- Joins the spread motor at a robot's right shoulder to the block that continues the upper arm.
- Datum: motor axis, along x (forward); y left, z up. The outside of the arm is -y.
- Motor: faces at x = ±15, 21 mm wide, tail down to z = -30.5. M2 threads in both faces at y = ±5.5, z = -13.5 and -25.5; lead sockets in the rear face only (x = -15), at z = -19.5, 15 mm wide.
- 18 mm horn and idler discs turn on the axis, from 2 mm off each face.
- Block: top at z = -35, pilots at x = ±9.5, y = ±5.5.
- One 2 mm lead arrives from a loop behind the shoulder, and a second starts at the motor. Both must be held behind the motor, and the second again on the arm's outside, near x = -4.
- Load: 1.37 N m about x or y if a motor is blocked.
- 1,000 a year, indoors.

Two flanges hold the motor's faces and a web lies on the block: a channel, bent from 1.2 mm 5052-H32. The flanges are 30.3 mm apart, so the case slips in and the screws draw them tight. They stop 10 mm from the axis, which leaves the discs 1 mm. A window in the rear one clears the sockets; the front one is cut alike, though no socket lies behind it.

Torque about y pushes one flange and pulls the other, 31.5 mm apart, with 1370 / 31.5 = 43 N. The nearest block screws are 6.3 mm inside the flange, so the 21 mm wide web, less two 2.4 mm holes, bears 43 x 6.3 / (16.2 x 1.2² / 6) = 70 MPa, against 193 at yield. Torque about x twists it, half at each flange: 3 x 685 / (21 x 1.2²) = 68 MPa in shear, against about 110.

For the leads, a third flange on the outside forms a band 10 mm high that runs back to x = -41. Two notches near its end seat a cable tie, and two tapped M2 holes take a lead guide. It makes the bracket handed.

The part in FreeCAD (millimetres):

```python
"""Right arm bracket."""

import FreeCAD as App
import Part
from FreeCAD import Vector

SHEET = 1.2
BEND_R = 1.2
M2 = 2
CLEAR = 2.4
TIE_HOLE = 3.2
NOSE = 10.5
FACE = 15
CASE_FAR, CASE_NEAR, CASE_SIDE = 25.5, 13.5, 5.5  # M2 holes in both faces
TAIL_HOLES = [(-CASE_FAR, y) for y in (-CASE_SIDE, CASE_SIDE)]
NEAR_HOLES = [(-CASE_NEAR, y) for y in (-CASE_SIDE, CASE_SIDE)]
CASE_HOLES = TAIL_HOLES + NEAR_HOLES
BLOCK_HOLES = NEAR_HOLES + [(CASE_SIDE, y) for y in (-CASE_SIDE, CASE_SIDE)]
SOCKET_X = 19.5
POCKET = FACE + 0.15
PAD_END = 10  # brackets stop this far from the servo's axis
ARM_WEB = 35  # shoulder roll axis to the yaw block
ARM_BLOCK_X = 4
BAND_Y, BAND_REAR, BAND_TOP = 13, -41, -21.5
BAND_TIE = (-32.5, -26.5)  # a cable tie lies in two notches
GUIDE_HOLES = [(6, -2.8), (6, 2.8)]  # M2, tapped through the sheet: three turns, which hold only the lead
ARM_GUIDE = (-4.5, -27)
X, Y, Z = Vector(1, 0, 0), Vector(0, 1, 0), Vector(0, 0, 1)


def fold(start, end, one, other):
    """A right-angle bend along the inside corner from start to end; its legs run off along one and other."""
    start, end = Vector(*start), Vector(*end)
    centre = start + (one + other) * BEND_R
    middle = (one + other).normalize()
    outer, inner = BEND_R + SHEET, BEND_R
    profile = Part.Wire([
        Part.Arc(centre - one * outer, centre - middle * outer, centre - other * outer).toShape(),
        Part.LineSegment(centre - other * outer, centre - other * inner).toShape(),
        Part.Arc(centre - other * inner, centre - middle * inner, centre - one * inner).toShape(),
        Part.LineSegment(centre - one * inner, centre - one * outer).toShape(),
    ])
    return Part.Face(profile).extrude(end - start)


def outline(*corners):
    """A sheet with right-angled corners; a third number rounds that corner."""
    points = [Vector(c[0], c[1], 0) for c in corners]
    runs = []  # where each corner begins, its arc's middle, where it ends
    for i, c in enumerate(corners):
        p = points[i]
        r = c[2] if len(c) == 3 else 0
        back = (points[i - 1] - p).normalize()
        ahead = (points[(i + 1) % len(points)] - p).normalize()
        middle = p + (back + ahead) * r - (back + ahead).normalize() * r
        runs.append((p + back * r, middle, p + ahead * r, r))
    edges = []
    for i, (begin, middle, end, r) in enumerate(runs):
        edges.append(Part.LineSegment(runs[i - 1][2], begin).toShape())
        if r:
            edges.append(Part.Arc(begin, middle, end).toShape())
    return Part.Face(Part.Wire(edges)).extrude(Z * SHEET)


def dots(places, d):
    return [Part.makeCylinder(d / 2, SHEET, Vector(x, y, 0)) for x, y in places]


def case_pattern():
    """Four screw holes and the window over the sockets."""
    low, high, side = -SOCKET_X - 5.6 / 2, -SOCKET_X + 5.6 / 2, 15.6 / 2
    window = outline((low, -side, 1), (high, -side, 1), (high, side, 1), (low, side, 1))
    return dots(CASE_HOLES, CLEAR) + [window]


def case_pad(web):
    """A flange on a servo's face, bent from a web that far behind the axis."""
    pad = outline((BEND_R - web, -NOSE), (-PAD_END, -NOSE, 3), (-PAD_END, NOSE, 3), (BEND_R - web, NOSE))
    return pad.cut(case_pattern())


def guide_holes(at):
    return [(at[0] + x, at[1] + y) for x, y in GUIDE_HOLES]


def make_left_arm_bracket():
    """Joins the roll servo to the yaw block; the band on the outside carries the lead. Origin on the roll axis."""
    web, half, band = SHEET - ARM_WEB, POCKET - BEND_R, POCKET - BEND_R - 1
    root = web + BEND_R

    base = outline((-half, -NOSE), (half, -NOSE), (half, NOSE), (band, NOSE, 0.6), (band, BAND_Y - BEND_R),
                   (-band, BAND_Y - BEND_R), (-band, NOSE, 0.6), (-half, NOSE))
    base = base.cut(dots([(x + ARM_BLOCK_X, y) for x, y in BLOCK_HOLES], CLEAR))
    parts = [base.translated(Vector(0, 0, -ARM_WEB))]

    pad = case_pad(-web)
    for x in (POCKET + SHEET, -POCKET):
        parts.append(pad.transformed(App.Placement(Vector(x, 0, 0), App.Rotation(Y, -90)).toMatrix()))

    side = outline((-band, root), (band, root), (band, root + 1, 0.6), (POCKET + SHEET, root + 1, 1),
                   (POCKET + SHEET, BAND_TOP, 1), (BAND_REAR, BAND_TOP, 4),
                   (BAND_REAR, root + 1, 4), (-band, root + 1, 0.6))
    side = side.cut(dots(guide_holes(ARM_GUIDE), M2)
                    + dots([(BAND_TIE[0], z) for z in (root + 0.5, BAND_TOP + 0.5)], TIE_HOLE))
    parts.append(side.transformed(App.Placement(Vector(0, BAND_Y + SHEET, 0), App.Rotation(X, 90)).toMatrix()))

    for s in (-1, 1):
        parts.append(fold((s * POCKET, -NOSE, web), (s * POCKET, NOSE, web), X * -s, Z))
    parts.append(fold((-band, BAND_Y, web), (band, BAND_Y, web), Y * -1, Z))
    return parts[0].multiFuse(parts[1:]).removeSplitter()


result = make_left_arm_bracket().mirror(Vector(0, 0, 0), Y)
Part.show(result)
```
